On a robot arm that keeps its tool level, one link hangs on the elbow axis and passes the levelling pull from one rod to another. Positions are from the elbow axis, seen from the arm's left with the link level.

- Elbow: M4 screw at the origin.
- Rear rod: M3 screw 34.1 mm behind and 17.8 above, pulled with up to 3.8 N.
- Front rod: M3 screw 29.1 mm ahead and 24.4 above, pulled with up to 4.7 N.
- All three must turn freely without play that can be felt. Flanged ball bearings are in stock: 8 mm outside and 3 wide, with a flange 9.2 across and 0.6 thick.
- The rods lie on the outer side. The arm's plate is 2 mm away on the inner side.
- The moment passed on is 0.08 N m.
- 1,000 a year, for indoor use.

Three bearings 3 mm wide suggest a plate just as thick, so this link is routed from 3 mm PVC sheet and the bearings lie flush in it. Their seats are 0.08 mm under size for a press fit, and the flanges are sunk. The elbow bearing goes in from the outer face and the other two from the inner, so the plate is turned over once.

Three bars join the pivots and leave the middle open. They are 6.4, 8 and 7 mm wide. Even if the narrowest took the whole moment alone, it would see 78 N mm / 20.5 mm³ = about 4 MPa.

The eyes have a radius of 10.5 mm at the elbow and 7.8 at the rods, which leaves at least 3.1 mm of plastic round each sunk flange. The inside corners have a 1.1 mm radius and need a 2 mm cutter.

The model, in build123d:

```python
"""Triangle."""

from functools import cache
from math import cos, radians, sin
from build123d import *

REAR_ARM, REAR_ANGLE = 38.5, 27.5  # rear corner of the triangle: distance and angle from the elbow
FRONT_ARM, FRONT_ANGLE = 38, 140  # front corner of the triangle, likewise
THIN = 3
THICK = 12
FINE_R = 1.1  # inside corners of the triangle, for a 2 mm cutter
LEAD_IN = 0.3
PRESS = 0.08  # bearing seats are this much under size: 1% of strain in the smallest
PIVOT_BEARING = (3, 8, 3)  # MF83ZZ: bore, outside, width
ELBOW_BEARING = (4, 8, 3)  # MF84ZZ
RIM, RIM_PLAY = 0.6, 0.1  # height and width of the small bearings' flanges, which lie sunk in the plates
TRIANGLE_HUB_R, TRIANGLE_END_R = 10.5, 7.8
TRIANGLE_BARS = [(6.4, 1.2), (8, 2.3), (7, 1.2)]  # rear, top, front: width, and how far each is set outward


def polar(radius, angle, centre=(0, 0)):
    return (centre[0] + radius * cos(radians(angle)), centre[1] + radius * sin(radians(angle)))


REAR_PIVOT, FRONT_PIVOT = polar(REAR_ARM, REAR_ANGLE), polar(FRONT_ARM, FRONT_ANGLE)
DOWN = (Align.CENTER, Align.CENTER, Align.MAX)


def discs(radius, *centres, mode=Mode.ADD):
    with Locations(*centres):
        Circle(radius, mode=mode)


def inside_corners(plan):
    """The sharp corners of an open sketch that a round cutter can't reach."""
    face, found = plan.face(), []
    for vertex in face.vertices():
        at = Vector(vertex)
        ways = [e.tangent_at(0) if (e @ 0 - at).length < 1e-5 else -e.tangent_at(1) for e in face.edges() if not e.is_closed and min((e @ 0 - at).length, (e @ 1 - at).length) < 1e-5]
        if len(ways) == 2 and (ways[0] + ways[1]).length > 0.1 and not face.is_inside(at + (ways[0] + ways[1]).normalized() * 0.05):
            found.append(vertex)
    return found


def bore(diameter, z, *centres, depth=None, down=True):
    """Fitting holes with a lead-in, from the face at height z."""
    with Locations(*[Pos(x, y, z) * Rot(0 if down else 180, 0, 0) for x, y in centres]):
        Cylinder(diameter / 2, depth or THICK, align=DOWN, mode=Mode.SUBTRACT)
        Cone(diameter / 2, diameter / 2 + LEAD_IN, LEAD_IN, align=DOWN, mode=Mode.SUBTRACT)


def seat(bearing):
    return bearing[1] - PRESS


def rim_pocket(bearing):
    return bearing[1] + 2 * (RIM + RIM_PLAY)


def inlay(bearing, z, *centres):
    """Seats for flanged bearings that are pressed in flush with the face at height z."""
    down = z > 0
    floor = z - RIM if down else RIM
    with Locations(*[(x, y, z) for x, y in centres]):
        Cylinder(rim_pocket(bearing) / 2, 2 * RIM, mode=Mode.SUBTRACT)
    bore(seat(bearing), floor, *centres, down=down)


@cache
def make_triangle():
    corners = [(0, 0), REAR_PIVOT, FRONT_PIVOT]
    with BuildPart() as part:
        with BuildSketch() as plan:
            for start, end, (width, outward) in zip(corners, corners[1:] + corners[:1], TRIANGLE_BARS):
                line = Edge.make_line(start, end)
                SlotArc(Pos((line % 0).cross(Vector(0, 0, outward))) * line, width)
            Circle(TRIANGLE_HUB_R)
            fillet([corner for corner in inside_corners(plan) if corner in plan.face().inner_wires()[0].vertices()], FINE_R)
            discs(TRIANGLE_END_R, REAR_PIVOT, FRONT_PIVOT)
            fillet(inside_corners(plan), FINE_R)
        extrude(amount=THIN)
        inlay(ELBOW_BEARING, THIN, (0, 0))
        inlay(PIVOT_BEARING, 0, REAR_PIVOT, FRONT_PIVOT)
    return part.part


result = make_triangle()
```
